The first gear of a servo's reduction sits on the motor's shaft. Heights are from the motor's front face, in mm.

- Shaft: 1.01 diameter, steel, ending at 2.7. Between 0.7 and 1.5 it has ten straight knurl ridges, 1.07 over their tips.
- A motor pilot of 3.5 diameter stands up to 0.6.
- It drives a hard-anodised aluminium wheel at 6.45 centres: 35 teeth, module 0.3, 20° pressure angle, profile shift -0.54, between 1.65 and 2.55.
- Reduction in this mesh: 4.3 to 4.5.
- It turns in a chamber 3.47 across with its ceiling at 2.9.
- Stall torque is 3.9 mN m, reversing constantly; free speed is 21,000 rpm.
- It must hold on the shaft without adhesive.
- 50,000 a year.

Eight teeth give 35/8 = 4.375. So few teeth would be undercut unless shifted by at least 1 - 8/17 = 0.53 module, so the shift is +0.54. It cancels the wheel's -0.54 and keeps the 6.45 centres.

A full tip would be 3.32 and nearly pointed; it is turned to 3.22, which also leaves room in the chamber. The root is 1.97 across, so 0.49 of metal remains round the 1.0 bore.

Brass is soft enough for the steel knurl to cut into, and it runs well against the hard-anodised wheel. At 3.9 mN m / 1.2 mm the teeth carry only 3.3 N, so strength does not call for steel.

The wheel needs less than 1 mm of face. The pinion is 2 long to use all the shaft that is available for grip. Both bore mouths have a 0.15 chamfer for pressing on. It is turned from rod, reamed and hobbed.

The model, in build123d:

```python
"""Motor pinion; z = 0 is its lower end, 0.7 above the motor's front face."""

from math import acos, atan, cos, hypot, pi, radians, sin, tan
from typing import NamedTuple
from build123d import *

class Gear(NamedTuple):
    module: float
    teeth: int
    shift: float
    backlash: float
    tip_d: float

    @property
    def pitch_r(self):
        return self.module * self.teeth / 2

    @property
    def tip_r(self):
        return self.tip_d / 2

    @property
    def root_r(self):
        return self.pitch_r + self.module * (self.shift - DEDENDUM)


MOTOR_PINION = Gear(0.3, 8, 0.54, 0.01, 3.22)
PRESSURE_ANGLE, DEDENDUM, HOB_TIP_R = 20, 1.25, 0.38  # ISO 53 rack, in modules
GEAR_CHAMFER = 0.15
MOTOR_PINION_H = 2
MOTOR_SHAFT_D = 1
UP = (Align.CENTER, Align.CENTER, Align.MIN)


def polar(r, angle):
    return r * cos(angle), r * sin(angle)


def tooth_flank(gear):
    """(radius, half angle) up one side of a tooth: the fillet that the hob's round tip leaves, then the involute."""
    alpha, pitch_r, corner = radians(PRESSURE_ANGLE), gear.pitch_r, HOB_TIP_R * gear.module
    thickness = gear.module * (pi / 2 + 2 * gear.shift * tan(alpha)) - gear.backlash
    corner_depth = pitch_r - gear.root_r - corner
    corner_aside = thickness / 2 + corner_depth * tan(alpha) + corner / cos(alpha)
    flank = []
    for slope in (pi / 2 - (pi / 2 - alpha) * share for share in (0, 0.35, 0.6, 0.8, 1)):
        depth = corner_depth + corner * sin(slope)
        ahead = depth / tan(slope)
        flank.append((hypot(ahead, pitch_r - depth), (corner_aside - corner * cos(slope) + ahead) / pitch_r - atan(ahead / (pitch_r - depth))))
    foot_r = flank[-1][0]
    for r in (foot_r + (gear.tip_r - foot_r) * k / 5 for k in range(1, 6)):
        at_r = acos(pitch_r * cos(alpha) / r)
        flank.append((r, thickness / (2 * pitch_r) + (tan(alpha) - alpha) - (tan(at_r) - at_r)))
    return flank


def tooth_outline(gear):
    """Hobbed teeth, the first on +X."""
    flank, step = tooth_flank(gear), 2 * pi / gear.teeth
    with BuildSketch() as outline:
        with BuildLine():
            for a in (tooth * step for tooth in range(gear.teeth)):
                rising = [polar(r, a - half) for r, half in flank]
                falling = [polar(r, a + half) for r, half in reversed(flank)]
                Spline(*rising)
                ThreePointArc(rising[-1], polar(gear.tip_r, a), falling[0])
                Spline(*falling)
                ThreePointArc(falling[-1], polar(gear.root_r, a + step / 2), polar(gear.root_r, a + step - flank[0][1]))
        make_face()
    return outline.sketch


gear = MOTOR_PINION
width = MOTOR_PINION_H
bore = MOTOR_SHAFT_D
both_mouths = True

with BuildPart() as disc:
    extrude(tooth_outline(gear), amount=width)
    Cylinder(bore / 2, width, align=UP, mode=Mode.SUBTRACT)
    mouths = disc.edges().filter_by(lambda e: e.is_closed).sort_by(Axis.Z)
    chamfer(mouths if both_mouths else mouths[-1], GEAR_CHAMFER)

result = disc.part
```
